The torso of an exhibition robot turns on a bearing in the deck. This part joins the bearing's inner ring to the torso's floor and lets the cables through. Heights count from the ring's top face.

- Ring: bore 55 mm, outside 85 mm, 15 mm thick; four M5 threads are free on a 65 mm circle, at 0°, 90°, 180° and 270°.
- Torso floor: 4 mm plate, underside at 61 mm, centre hole 55 mm, four 5.5 mm holes on a 65 mm circle at 45° to the ring's threads. Its M5 × 16 screws come from above.
- A fixed collar of 82 mm bore surrounds the part from 2 to 26 mm.
- Six cables with plugs need a clear way of 40 mm.
- Load: 110 N of weight, 12 N m of tipping, 5 N m of torque.
- Dripping water outside.
- 10 a year.

Everything here is round and on one axis, so I turn it from 6061 bar: 80 mm outside, which leaves 1 mm to the fixed collar, and 48 mm inside for the cables. A 3 mm spigot at each end centres it, 54.97 mm in the ring and a looser 54.7 mm in the floor.

Both sets of screws share the 65 mm circle, 45° apart. The lower four would need to be over 70 mm long if their heads sat on top. I counterbore their holes to 20 mm above the ring, so plain M5 × 30 screws do, with 10 mm in the ring's thread. The 9 mm counterbores leave 4 mm of wall inside and 3 mm outside. The upper four threads are 14 mm deep, for 12 mm of screw.

Tipping pulls the worst-placed screw with 12 / (2 × 0.0325) = 185 N, which is little for an M5.

The model, in CadQuery:

```python
"""Waist column."""

import cadquery as cq

SLIP = 0.03
LEAD_IN = 0.5
PITCH = {2: 0.4, 2.5: 0.45, 3: 0.5, 4: 0.7, 5: 0.8, 6: 1.0}
CLEAR = {2: 2.4, 2.5: 2.9, 3: 3.4, 4: 4.5, 5: 5.5, 6: 6.6}
DECK_Z = 365
DECK_T = 6
DECK_UNDER = DECK_Z - DECK_T
RING_BORE = 55
RING_H = 15
RING_PCD_IN = 65
COLUMN_D, COLUMN_BORE, COLUMN_SEAT, COLUMN_THREAD = 80, 48, 20, 14
TORSO_Z = 435


def tapped(d, mouth, floor):
    """A blind thread, and under it the tap drill's run-out and point."""
    core = d - PITCH[d]
    end, point = floor - 3 * PITCH[d], 0.3 * core
    return (
        cq.Workplane("XZ")
        .polyline([
            (0, mouth),
            (d / 2, mouth),
            (d / 2, floor),
            (core / 2, floor),
            (core / 2, end),
            (0, end - point),
        ])
        .close()
        .revolve(360, (0, 0, 0), (0, 1, 0))
        .val()
    )


COLUMN_H = TORSO_Z - DECK_UNDER - RING_H
BOTTOM, TOP = -3, COLUMN_H + 3
LOWER_R, COLUMN_R, UPPER_R = (RING_BORE - SLIP) / 2, COLUMN_D / 2, (RING_BORE - 0.3) / 2
BORE_R = COLUMN_BORE / 2

column = (
    cq.Workplane("XZ")
    .polyline([
        (LOWER_R - LEAD_IN, BOTTOM),
        (LOWER_R, BOTTOM + LEAD_IN),
        (LOWER_R, 0),
        (COLUMN_R - LEAD_IN, 0),
        (COLUMN_R, LEAD_IN),
        (COLUMN_R, COLUMN_H - LEAD_IN),
        (COLUMN_R - LEAD_IN, COLUMN_H),
        (UPPER_R, COLUMN_H),
        (UPPER_R, TOP - LEAD_IN),
        (UPPER_R - LEAD_IN, TOP),
        (BORE_R + LEAD_IN, TOP),
        (BORE_R, TOP - LEAD_IN),
        (BORE_R, BOTTOM + LEAD_IN),
        (BORE_R + LEAD_IN, BOTTOM),
    ])
    .close()
    .revolve(360, (0, 0, 0), (0, 1, 0))
)

column_screws = (
    cq.Workplane("XY")
    .polarArray(RING_PCD_IN / 2, 0, 360, 4)
    .circle(CLEAR[5] / 2)
    .extrude(COLUMN_H)
)
screw_heads = (
    cq.Workplane("XY", origin=(0, 0, COLUMN_SEAT))
    .polarArray(RING_PCD_IN / 2, 0, 360, 4)
    .circle(9 / 2)
    .extrude(COLUMN_H - COLUMN_SEAT)
)

# the floor's screws stand 45 degrees from those into the ring
thread = tapped(5, COLUMN_H, COLUMN_H - COLUMN_THREAD)
floor_screws = (
    cq.Workplane("XY")
    .polarArray(RING_PCD_IN / 2, 45, 360, 4)
    .eachpoint(lambda loc: thread.moved(loc), combine=False)
    .combine()
)

result = column.cut(column_screws).cut(screw_heads).cut(floor_screws)
```
